Behind a 78 mm servo motor sits a brake, and behind that an encoder. Design the housing that covers the one and carries the other, 200 a year, for a dusty workshop.

From the motor's rear face, angles about its axis: the motor has a pilot of 70.94 mm diameter, 2 mm long, and M4 threads on a 32 mm radius at 60, 180 and 300 degrees. The brake is 56 mm across and its screw heads end at 37 mm. An 8 mm shaft turns on through. The encoder seats at 47 mm, with M3 screws on a 23 mm radius at 90 and 270 degrees; three M3 pillars for a board stand on the same radius at 0, 120 and 240. A plastic cap, 65 mm inside and 70 outside, seats on the back at 45 mm, with M3 screws on a 29.5 mm radius at 150 and 330. Four motor and brake leads pass at 31 mm radius and 240 degrees; there the cap bulges to a radius of 36.5 mm inside and 39 outside, to make room for them.

Everything here is round and on one axis, so it's a cup turned from 6061. It is 78 mm outside to match the motor and 71 mm inside to fit the pilot, which leaves a 3.5 mm wall.

The bore is 38 mm deep and clears the brake's screw heads by 1 mm. The back is 7 mm thick and carries a 2 mm step of 64.6 mm diameter. That step centres the cap and brings the encoder's seat to 47 mm. Together they give the M3 threads 9 mm. The shaft passes through a 12 mm hole.

The three M4 screws run inside the cup, 2 mm clear of the brake, so the outside stays plain. Their heads are sunk 6 mm, out of the way of the cap's rim. But the 8 mm counterbores reach 36 mm from the axis, 1 mm past the rim, and left open, the 0.5 mm gap round each head would lead dust under it to the encoder. A tighter counterbore wouldn't help, as the 7 mm heads themselves reach 35.5 mm. So before the cap goes on, all three gaps are filled with silicone-free MS polymer sealant, level with the back, and again whenever the screws have been out. Silicone won't do: its vapour would pass through the lead hole and wear the motor's brushes. The leads share one 7 mm hole.

It is turned from the open end, then from the back; the mill adds the holes. Edges at the pilot and the step are chamfered 0.5 mm to start the fit.

CAD program (CadQuery, mm):

```python
"""Brake housing."""

import math
import cadquery as cq

CLEAR = {3: 3.4, 4: 4.5, 5: 5.5, 6: 6.6}  # clearance holes
SINK = {3: 6, 4: 8, 5: 9.5, 6: 11}  # counterbores
EDGE = 0.5
MOTOR_D = 78
BARREL_L = 124
BRUSH_HOUSING_L = 30
MOTOR_BORE = 71
MOTOR_L = BARREL_L + BRUSH_HOUSING_L
SPIGOT_L = 2  # the pilots of brush housing and brake housing
HOUSING_L, HOUSING_WALL, HOUSING_BORE, HOUSING_SCREW_R, HOUSING_SINK = 45, 7, 12, 32, 6
HOUSING_SCREW_ANGLES, LEAD_ANGLE, LEAD_R, LEAD_D = (60, 180, 300), 240, 31, 7
ENCODER_SCREW_R = 23
ENCODER_ANGLES = (90, 270)
STANDOFF_R = 23
STANDOFF_ANGLES = (0, 120, 240)
HOOD_D = 70
HOOD_WALL = 2.5
HOOD_SCREW_R = 29.5
HOOD_SCREW_ANGLES = (150, 330)
HOOD_PILOT = HOOD_D - 2 * HOOD_WALL - 0.4
HOUSING_Z = -MOTOR_L - HOUSING_L  # along the motor, from its front face
ENCODER_Z = HOUSING_Z - SPIGOT_L


def polar(radius, angle):
    return radius * math.cos(math.radians(angle)), radius * math.sin(math.radians(angle))


HOUSING_SCREW_POINTS = [polar(HOUSING_SCREW_R, angle) for angle in HOUSING_SCREW_ANGLES]
ENCODER_SCREW_POINTS = [polar(ENCODER_SCREW_R, angle) for angle in ENCODER_ANGLES]
STANDOFF_POINTS = [polar(STANDOFF_R, angle) for angle in STANDOFF_ANGLES]
HOOD_SCREW_POINTS = [polar(HOOD_SCREW_R, angle) for angle in HOOD_SCREW_ANGLES]
LEAD_POINT = polar(LEAD_R, LEAD_ANGLE)

inside, outside, pilot = MOTOR_BORE / 2, MOTOR_D / 2, HOOD_PILOT / 2
wall = HOUSING_WALL + SPIGOT_L
encoder_face = cq.Workplane("XY", origin=(0, 0, ENCODER_Z))

housing = (
    cq.Workplane("XZ")
    .polyline([
        (inside + EDGE, -MOTOR_L), (outside - EDGE, -MOTOR_L), (outside, -MOTOR_L - EDGE), (outside, HOUSING_Z + EDGE), (outside - EDGE, HOUSING_Z),
        (pilot, HOUSING_Z), (pilot, ENCODER_Z + EDGE), (pilot - EDGE, ENCODER_Z), (HOUSING_BORE / 2, ENCODER_Z), (HOUSING_BORE / 2, HOUSING_Z + HOUSING_WALL),
        (inside, HOUSING_Z + HOUSING_WALL), (inside, -MOTOR_L - EDGE),
    ])
    .close()
    .revolve(360, (0, 0), (0, 1))
    .copyWorkplane(encoder_face)
    # the gaps round the heads are sealed before the cap goes on
    .pushPoints(HOUSING_SCREW_POINTS).circle(SINK[4] / 2).cutBlind(HOUSING_SINK)
    .copyWorkplane(encoder_face)
    .pushPoints(HOUSING_SCREW_POINTS).circle(CLEAR[4] / 2).cutBlind(wall)
    .copyWorkplane(encoder_face)
    .pushPoints(ENCODER_SCREW_POINTS + STANDOFF_POINTS + HOOD_SCREW_POINTS).circle(3 / 2).cutBlind(wall)
    .copyWorkplane(encoder_face)
    .pushPoints([LEAD_POINT]).circle(LEAD_D / 2).cutBlind(wall)
)

result = housing
```
